- Two of these, face to face, brake one sewing thread between them. A machine has four pairs: 240,000 discs a year.
- Datum: the plane where the pair touches, on the axis of a stud 7.0 mm in diameter.
- Behind one disc stands a flat bracket, 1.5 mm from the datum plane. Behind the other a flat spring seat, 23 mm across, pushes with 1.0 to 5.4 N. The seat's hub, 10 mm across, ends 0.7 mm from the datum plane.
- Thread is drawn in from the edge by hand and must find its way between the discs.
- A round finger 1.5 mm thick also enters from the edge, to spread the pair and free the thread. Its axis lies 0.4 mm from the datum plane, on the seat's side.
- The surface must not fray thread or rust.

Thread runs over this surface for the life of the machine, so I use stainless 304, polished. At 240,000 a year it is blanked, pierced and dished from 0.5 mm sheet. Sharp edges at rim and hole would fray the thread that is drawn in over them, so the dished discs are tumbled until these edges have a radius of at least 0.1 mm, and only then polished.

The middle is flat out to about 7.1 mm radius and does the braking. From there the rim flares back by 1 mm, out to a diameter of 22 mm. A closed pair therefore has a mouth 2 mm wide. Thread slides in easily. The 1.5 mm finger reaches 1.15 mm from the datum plane on the seat's side, 0.15 mm more than the mouth does, so its round flank starts to push that disc back as soon as it meets the rim.

The flare also supports the disc. Its rim, with the edge rounded, reaches 1.43 mm back and rests on the bracket or the seat, so the push acts at the edge and the disc stays square. The middle, only 0.5 mm thick, stays clear of the seat's hub.

A 7.2 mm hole slides freely on the stud.

The part in FreeCAD (millimetres):

```python
"""Tension disc."""

import FreeCAD as App
import Part
from FreeCAD import Vector

DISC_T = 0.5
EDGE_R = 0.1  # least radius after tumbling, so that rim and hole don't fray the thread
DISC = [(3.6, 0), (7.5, 0), (11, 1), (11, 1.46), (7.43, DISC_T), (3.6, DISC_T)]


def circles(shape, *radii):
    return [
        e
        for e in shape.Edges
        if isinstance(e.Curve, Part.Circle)
        and any(abs(e.Curve.Radius - r) < 1e-4 for r in radii)
    ]


profile = Part.makePolygon([Vector(x, 0, z) for x, z in DISC + DISC[:1]])
disc = Part.Face(profile).revolve(Vector(0, 0, 0), Vector(0, 0, 1), 360)
disc = disc.makeFillet(3, circles(disc, 7.5))
disc = disc.makeFillet(2.5, circles(disc, 7.43))
result = disc.makeFillet(EDGE_R, circles(disc, 3.6, 11))  # rim and hole

Part.show(result)
```
